- Closes off mains and 48 V electrics mounted on a flat tray behind a backrest.
- Datum: the tray's face, midway across, at the tray's foot end; the hood stands out from it.
- Contents: cases up to 66 mm high, reaching 139 mm to each side, from 83 to 512 mm up the tray. Cables turn round 526 mm up.
- Fixing points: M4 threads 156 mm to each side, 70 and 490 mm up.
- Cable entry strip: 269.6 wide and 33.6 high, standing on the tray from 26 to 36 mm up.
- An earth lead with an M5 screw reaches the foot-end wall, 60 mm to one side and 55 mm out from the tray.
- Screw heads on the tray limit the width to 175 mm each side. Keep within 120 mm of the tray.
- Heat must escape; fingers must stay out.
- One per table, 150 a year.

The hood has to come off for service, must be earthed, and needs vents but no great strength. Folded 1 mm DC01 does all three, and a laser-cut blank needs no tool of its own at 150 a year.

The section is a top hat: a box 288 mm wide and 74 mm high, with a 22 mm brim on each side. That leaves 7 mm above the tallest case and 4 mm beside the widest. The brims reach 166 mm, inside the tray's screw heads, and carry four 5.5 mm holes for M4. They are folded first, while the sheet is still open. Two end flaps close the box at a length of 506 mm.

The foot-end flap has a mouth of 270 x 34 mm, which the cable strip fills with 0.2 mm to spare at each end and 0.4 mm above. Above it sits a clinch nut for the earth lead. The outer face has 27 slots, 90 x 4 mm, narrow enough to keep fingers out.

CAD program (build123d, mm):

```python
"""Electrics hood. Lies on its top: two walls with brims, two end flaps, a mouth for the cable entry and vent slots.

The origin is the middle of the outer face; the tray's face lies at z = 74, and the foot end at y = -253.
HOOD_U and the second numbers of HOOD_SCREWS are heights on the table, where the tray's foot end is at 1180.
"""

import math
from build123d import *

X, Y, Z = Vector(1, 0, 0), Vector(0, 1, 0), Vector(0, 0, 1)
SIDES = (-1, 1)  # the patient's right and left
DOWN = (Align.CENTER, Align.CENTER, Align.MAX)
CLINCH = {4: (5.4, 7.9), 5: (6.4, 8.7)}  # shank and body of self-clinching nuts
HOOD_T, HOOD_X, HOOD_U, HOOD_HIGH, HOOD_BRIM, HOOD_MOUTH = 1, 144, (1210, 1716), 74, 22, (270, 34)
HOOD_SCREWS = [(side * 156, u) for side in SIDES for u in (1250, 1670)]
HOOD_EARTH = (60, 55)


def at(x, y, z, way=Z, x_dir=None):
    """A place whose z points along way."""
    return Plane((x, y, z), x_dir=x_dir or (Y if abs(way.X) > 0.9 else X), z_dir=way).location


def drilled(d, depth, *places):
    """Holes that go down from each place."""
    with Locations(*places):
        Cylinder(d / 2, depth, align=DOWN, mode=Mode.SUBTRACT)


def tangents(route):
    """The straight runs from one circle (x, y, r) to the next, each with its left normal; r > 0 turns left."""
    runs = []
    for (ax, ay, ar), (bx, by, br) in zip(route, route[1:]):
        heading = math.atan2(by - ay, bx - ax) - math.asin((br - ar) / math.hypot(bx - ax, by - ay))
        left = Vector(-math.sin(heading), math.cos(heading))
        runs.append((Vector(ax, ay) - left * ar, Vector(bx, by) - left * br, left))
    return runs


def band(route, t):
    """The section of a strap or folded sheet whose middle line runs round circles (x, y, r), from one end point to the other."""
    runs = tangents([(*route[0], 0), *route[1:-1], (*route[-1], 0)])
    with BuildSketch() as sketch:
        with BuildLine():
            for half in (-t / 2, t / 2):
                for a, b, left in runs:
                    Line(a + left * half, b + left * half)
                for (a, b, left), (c, _, next_left) in zip(runs, runs[1:]):
                    TangentArc(b + left * half, c + next_left * half, tangent=b - a)
            for end, left in ((runs[0][0], runs[0][2]), (runs[-1][1], runs[-1][2])):
                Line(end - left * t / 2, end + left * t / 2)
        make_face()
    return sketch.sketch


def channel(half, high, r, t):
    """A U that stands on y = 0: half its inner width, its height, its inner radius and its thickness."""
    return band([(-half - t / 2, high), (r - half, r + t, r + t / 2), (half - r, r + t, r + t / 2), (half + t / 2, high)], t)


def top_hat(half, high, brim, t):
    """A U with brims that stands on y = 0: half its outer width, its height, the width of a brim and its thickness."""
    top, wall, mid = high - t / 2, half - t / 2, 1.5 * t
    return band([(-half - brim, top), (-wall - mid, top - mid, -mid), (mid - wall, 2 * t, mid), (wall - mid, 2 * t, mid), (wall + mid, top - mid, -mid), (half + brim, top)], t)


long, t = (HOOD_U[1] - HOOD_U[0]) / 2, HOOD_T
with BuildPart() as hood:
    extrude(Plane.XZ * top_hat(HOOD_X, HOOD_HIGH, HOOD_BRIM, t), long - 3 * t, both=True)
    extrude(Plane.YZ * channel(long - t, HOOD_HIGH - t, t, t), HOOD_X - 3 * t, both=True)
    with Locations((0, -long, HOOD_HIGH)):
        Box(HOOD_MOUTH[0], 4 * t, HOOD_MOUTH[1], align=DOWN, mode=Mode.SUBTRACT)
    drilled(CLINCH[5][0], t, at(HOOD_EARTH[0], -long, HOOD_HIGH - HOOD_EARTH[1], -Y))
    drilled(5.5, t, *[(x, u - sum(HOOD_U) / 2, HOOD_HIGH) for x, u in HOOD_SCREWS])
    with BuildSketch():
        with GridLocations(24, 150, 9, 3):
            SlotOverall(90, 4, rotation=90)
    extrude(amount=t, mode=Mode.SUBTRACT)

result = hood.part
```
